Job: keep a 15 mm toothed belt from climbing off its pulley. One ring goes on each side of two pulleys in every slide, which makes 4,000 a year.

The pulley's teeth are 25.9 mm across, and the back of the belt runs at 14.7 mm radius. On each side of the teeth a plain hub, 20 mm across, stands out 1.7 mm. The ring sits on that hub against the ends of the teeth. The outermost 0.5 mm of the hub is then swaged outward over the ring to 21 mm across, so that much must stay free.

The finished pulley is dropped through a 30 mm bore when the slide is put together. The belt touches the ring only lightly, now and then, with its edge. Dry indoor use.

The belt's back and the 30 mm bore nearly fix the outside. At 29.6 mm across, the ring reaches 0.1 mm past the belt and passes the bore with 0.2 mm on each side.

It is turned from 6061-T6 bar and parted off, the same alloy as the pulley, then tumbled to take the burrs off the edge that the belt touches.

The ring is 1.2 mm thick, which leaves 0.5 mm of the hub to swage. Its 20.06 mm bore slips on without force.

The inner face is flat where it lies against the teeth. Beyond them it falls away by 0.4 mm toward the rim, so a belt that wanders is led back in and doesn't meet a sharp corner.

The model, in build123d:

```python
"""Pulley flange. The side at z = 0 lies on the teeth, and falls away beyond them to lead the belt in."""

import math
from build123d import *

BELT_PITCH = 5
BELT_LAND = 0.57
TEETH = 17
LEAD = TEETH * BELT_PITCH  # travel for one turn
PITCH_R = LEAD / (2 * math.pi)
PULLEY_R = PITCH_R - BELT_LAND
HUB_D = 20
RIM_D, RIM_T, RIM_TAPER, RIM_PLAY = 29.6, 1.2, 0.4, 0.06  # the flanges pass through the upper bearing's seat

bore = (HUB_D + RIM_PLAY) / 2
with BuildPart() as flange:
    with BuildSketch(Plane.XZ):
        Polygon((bore, 0), (PULLEY_R, 0), (RIM_D / 2, RIM_TAPER), (RIM_D / 2, RIM_T), (bore, RIM_T), align=None)
    revolve(axis=Axis.Z)

result = flange.part
```
